A pedestal of 400 x 200 mm steel tube with 12 mm walls stands on a base plate of 710 x 440 mm and carries a long overhanging beam, whose load tips it with up to 2.3 kN m. Ten of these a year brace the corner between tube and plate: three on each long side, at the middle and 160 mm either way, and two on each short side, 60 mm either way. The plate projects 120 mm beyond the tube on the long sides and 155 mm on the short ones; its M16 screws lie 190 mm from the long centre line, at 85 and 255 mm either side of the middle.

Stiffness matters more than strength here. Without bracing, the base plate would flex between the tube's wall and the screws, and the far end of the beam would magnify it.

One shape serves all ten places. It reaches 112 mm out, so it fits the narrower 120 mm margin with 8 mm left for the weld round its toe, and 250 mm up the tube.

It is laser-cut from 15 mm S235 plate, like the parts it is welded to. If the two on one short side took the whole moment across the tube's 400 mm, each would carry 2.9 kN, under 1 MPa in shear along the 235 mm where it meets the tube.

Both tips end in a blunt 15 mm land, since a sharp point would burn away in welding. The plate is thin enough to leave a tool room at every screw.

The inner corner is cropped by 15 mm along both edges, because the weld that joins the tube to the base plate runs through it. With an 8 mm bead there, a square-cornered gusset held down on the plate would stand 8 mm off the tube.

CAD program (build123d, mm):

```python
"""Pedestal gusset."""

from build123d import *

RIGHT = (1, 0, 0)
BACK = (0, 1, 0)
UP = (0, 0, 1)


def pad(sketch, way, start, end, mode=Mode.ADD):
    """Extrudes a sketch along RIGHT, BACK or UP."""
    plane = {RIGHT: Plane.YZ.offset(start), BACK: Plane.XZ.offset(-start), UP: Plane.XY.offset(start)}[way]
    extrude(plane * sketch, end - start, dir=way, mode=mode)


def outline(corners):
    """A polygon; a third number rounds that corner."""
    points = [c[:2] for c in corners]
    if sum(a[0] * b[1] - a[1] * b[0] for a, b in zip(points, points[1:] + points[:1])) < 0:
        points.reverse()
    with BuildSketch(mode=Mode.PRIVATE) as sketch:
        Polygon(*points, align=None)
        for u, v, r in (c for c in corners if len(c) == 3):
            fillet(sketch.vertices().sort_by_distance((u, v, 0))[0], r)
    return sketch.sketch


out = 112
high = 250
t = 15
land = 15
crop = 15  # clears the weld between tube and base plate

with BuildPart() as piece:
    pad(outline([(crop, 0), (out, 0), (out, land), (land, high), (0, high), (0, crop)]), BACK, -t / 2, t / 2)

result = piece.part
```
